Right behind the driven wheel of a pipe-turning machine runs a large gear on the same axis. It needs a cover that keeps fingers and grinding dust away from it, yet never touches the pipe passing overhead.

- Gear: 120 mm over its teeth, 90 to 126 mm behind the wheel's mid-plane.
- Wheel tread: 152 mm diameter. Pipes of 60 to 813 mm lie on it up to 56° from the upright and run on over the gear.
- The case's side plates are 160 mm apart outside, and their tops are 2 mm above the axis.
- Each has two M6 threads, 22 mm below the axis, 76 and 110 mm behind the mid-plane.
- A front plate ends 51 mm behind the mid-plane; a rear plate starts at 128 mm. Both reach 63 mm above the axis. The rear one is 160 mm wide, the front one only 144 mm, as it stands between the side plates.
- It must lift off upward for service.
- It carries no load. 300 a year.

The teeth reach 60 mm from the axis and the tread 76 mm, so the cover has 16 mm to fit in with clearance on both sides. Sheet steel of 2 mm takes little of that.

A flat roof with a slope on each side follows the gear closely enough, so four folds on the press brake do instead of a rolled curve. Roof and slopes pass about 2 mm from the teeth. The roof's outside is 64 mm above the axis and 58 mm wide. Its corners are then 70 mm from the axis, about 6 mm inside the tread.

Below the slopes the sides go straight down, 160 mm apart inside, and lap 35 mm over the side plates. That hides the joint and gives the screws flat sheet. The holes are 7 mm for M6, to allow for folding error.

The cover is 75 mm long, which leaves a 1 mm slit at the front and rear plates, so it lifts off without jamming. The front plate is narrower than the cover, and without ears it leaves a three-cornered hole above each side plate, 8 mm wide and up to 10 mm high. That is too small for a finger but lets grinding dust in. The front plate's designer is therefore asked for an ear on each side, 8 mm wide, that lies over the side plate's top and slopes from 13 mm above the axis down to 5 mm at its outer edge. The ears are cut in one piece with the plate. Their slopes end level with the cover's sheet, so only the 1 mm slit is left there, and the cover fits them as it is. The plate must get them before the cover is made; until then the holes stay open to dust. The cover is laser cut from S235, folded and painted.

The model, in OpenSCAD:

```openscad
// Gear guard. The gear's axis is the z axis, and y is up. z = 0 is the middle of the
// cover's length, 89.5 mm behind the wheel's mid-plane; +z points to the wheel.

$fn = 96;

CARRIER_L = 160;
CARRIER_SIDE = 51;
CASE_Y = 128;
CASE_TOP = 64;
CASE_FLAT = 29;
CASE_EAVE = 4;
GUARD_T = 2;
GUARD_LOW = -33;
GUARD_HOLE = 7;
GUARD_SCREWS = [76, 110];
GUARD_SCREW_Z = -22;
GUARD_TRIM = 10;  // extra leg length, cut off square at GUARD_LOW

// An outline from its right half.
function mirrored(half) =
    concat(half, [for (i = [len(half) - 1 : -1 : 0]) [-half[i][0], half[i][1]]]);

// A sheet bent around the inside of a closed outline, with the inner bend radius given.
module folded(outside, thickness, radius) {
    difference() {
        offset(r = radius + thickness) offset(delta = -radius - thickness) polygon(outside);
        offset(r = radius) offset(delta = -radius - thickness) polygon(outside);
    }
}

GUARD_SECTION = mirrored([
    [CARRIER_L / 2 + GUARD_T, GUARD_LOW - GUARD_TRIM],
    [CARRIER_L / 2 + GUARD_T, CASE_EAVE],
    [CASE_FLAT, CASE_TOP]
]);

middle = (CASE_Y + CARRIER_SIDE) / 2;

module guard() {
    difference() {
        linear_extrude(height = CASE_Y - CARRIER_SIDE - 2, center = true)
            difference() {
                folded(GUARD_SECTION, GUARD_T, GUARD_T);
                // open the bottom
                translate([-CARRIER_L, GUARD_LOW - 2 * GUARD_TRIM])
                    square([2 * CARRIER_L, 2 * GUARD_TRIM]);
            }
        for (y = GUARD_SCREWS)
            translate([0, GUARD_SCREW_Z, middle - y])
                rotate([0, 90, 0])
                    cylinder(h = 2 * CARRIER_L, r = GUARD_HOLE / 2, center = true);
    }
}

guard();
```
